- Need: 10,000 a year, for a pool cleaner's gearbox.
- Takes the drive from one shaft and passes it, slower, to the output wheel. 178 rpm, reversing; 1.4 N m at peak.
- Runs on a fixed, hardened spindle, 4.95 mm across. Heights from the rear plate: spindle collar at 1.5, thrust washer at 16.
- Driven by: 12 teeth, module 0.6, shift +0.4, at 19.8 mm, reaching from 7.3 to 15.3. Ratio 4.5.
- Drives: 56 teeth, module 0.8, shift -0.3, at 28 mm, from 2.8 to 9.8, 46 mm over its tips. Ratio 4.
- The output wheel's hub and retaining ring, 16 mm across, rise to 13.5 on that same axis.
- Gear grease at assembly only.

The ratios fix 54 and 14 teeth. I press both as one sintered steel part, so no joint has to carry the torque between them, and harden it.

The 54-tooth wheel must pass over the output wheel, since their radii add up to more than 28 mm. It starts at 11.2, which clears the rim by 1.4 mm, and is 4.1 mm wide. At 33.1 mm across it still passes the output hub's ring by over 3 mm.

The 14-tooth pinion fills the height below, from 1.7 to 11.2, and covers the whole 7 mm face of its partner. At peak its teeth carry 1400 / 5.6 = 250 N, so the root sees 250 / (7 x 0.8 x 0.277) = 161 MPa.

The bore is honed to 5 mm and runs directly on the spindle. Oil drawn into the pores feeds it for life. It is 14.1 mm long, so both mesh forces together, at most (250 + 86) / cos 20° = 358 N, give 358 / (14.1 x 5) = 5.1 MPa. End float is 0.4 mm, against a small boss at the top.

CAD program (build123d, mm):

```python
"""Cluster gear. The second wheel and the third pinion in one; its oil-filled bore runs on the spindle."""

from functools import cache
from math import acos, cos, degrees, pi, radians, sin, tan
from build123d import *

UP = (Align.CENTER, Align.CENTER, Align.MIN)


def polar(radius, angle, centre=(0, 0)):
    return (centre[0] + radius * cos(radians(angle)), centre[1] + radius * sin(radians(angle)))


def slope(angle):
    return tan(radians(angle))


STAGE_2 = (12, 54, 0.6, 0.4)
STAGE_3 = (14, 56, 0.8, 0.3)
PRESSURE_ANGLE, PINION_THINNED, WHEEL_THINNED = 20, 0.03, 0.09  # 0.12 of backlash in each mesh
FLANGE_BUSH_T = 1
PLATE_GAP = 17
END_FLOAT = 0.4
NECK_H = 0.5
CLUSTER = (FLANGE_BUSH_T + END_FLOAT / 2, PLATE_GAP - FLANGE_BUSH_T - END_FLOAT / 2)  # thrust faces of the driving pinion's shaft; this gear shares the upper one and starts NECK_H above the lower
SECOND_WHEEL = (11.2, CLUSTER[1] - NECK_H)
NECK_D = 8
SPINDLE_D = 5


def turned(*points):
    """A half section (radius, z) to revolve about z."""
    with BuildSketch(Plane.XZ) as s:
        Polygon(*points, align=None)
    return s.sketch


def pressed_edge(r, z0, z1, way):
    """(radius, z) up a sintered wall at r with a lead-in at each end; way points into the metal. Each lead-in ends in a flat, for the punch."""
    return [(r + way * 0.5, z0), (r + way * 0.2, z0 + 0.25), (r, z0 + 0.25), (r, z1 - 0.25), (r + way * 0.2, z1 - 0.25), (r + way * 0.5, z1)]


@cache
def teeth(count, module, shift, thinned):
    """Outline of an involute spur gear with a tooth on +x."""
    pitch = module * count / 2
    base, tip, root = pitch * cos(radians(PRESSURE_ANGLE)), pitch + module * (1 + shift), pitch - module * (1.25 - shift)

    def involute(r):
        a = acos(min(base / r, 1))
        return tan(a) - a

    def half(r):
        return degrees((pi / 2 + 2 * shift * slope(PRESSURE_ANGLE)) / count - thinned / 2 / pitch + involute(pitch) - involute(r))

    foot = root + module / 4
    start = max(foot, base)
    radii = [start + (tip - start) * (k / 4) ** 1.5 for k in range(5)]
    with BuildSketch() as s:
        with BuildLine():
            for k in range(count):
                a, step = 360 * k / count, 360 / count
                for side in (1, -1):
                    Spline(*[polar(r, a + side * half(r)) for r in radii])
                    if start > foot:
                        Line(polar(foot, a + side * half(foot)), polar(start, a + side * half(start)))
                ThreePointArc(polar(tip, a - half(tip)), polar(tip, a), polar(tip, a + half(tip)))
                ThreePointArc(polar(foot, a + half(foot)), polar(root, a + step / 2), polar(foot, a + step - half(foot)))
        make_face()
    return s.sketch


def pinion_of(stage):
    return teeth(stage[0], stage[2], stage[3], PINION_THINNED)


def wheel_of(stage):
    return teeth(stage[1], stage[2], -stage[3], WHEEL_THINNED)


def pressed_bore(diameter, z0, z1):
    return turned((0, z0), *pressed_edge(diameter / 2, z0, z1, 1), (0, z1))


foot = CLUSTER[0] + NECK_H
with BuildPart() as p:
    extrude(Pos(0, 0, foot) * pinion_of(STAGE_3), amount=SECOND_WHEEL[0] - foot)
    extrude(Pos(0, 0, SECOND_WHEEL[0]) * wheel_of(STAGE_2), amount=SECOND_WHEEL[1] - SECOND_WHEEL[0])
    with Locations((0, 0, SECOND_WHEEL[1])):
        Cone(NECK_D / 2 + NECK_H, NECK_D / 2, NECK_H, align=UP)  # thrust boss
    revolve(pressed_bore(SPINDLE_D, foot, CLUSTER[1]), mode=Mode.SUBTRACT)

result = p.part
```
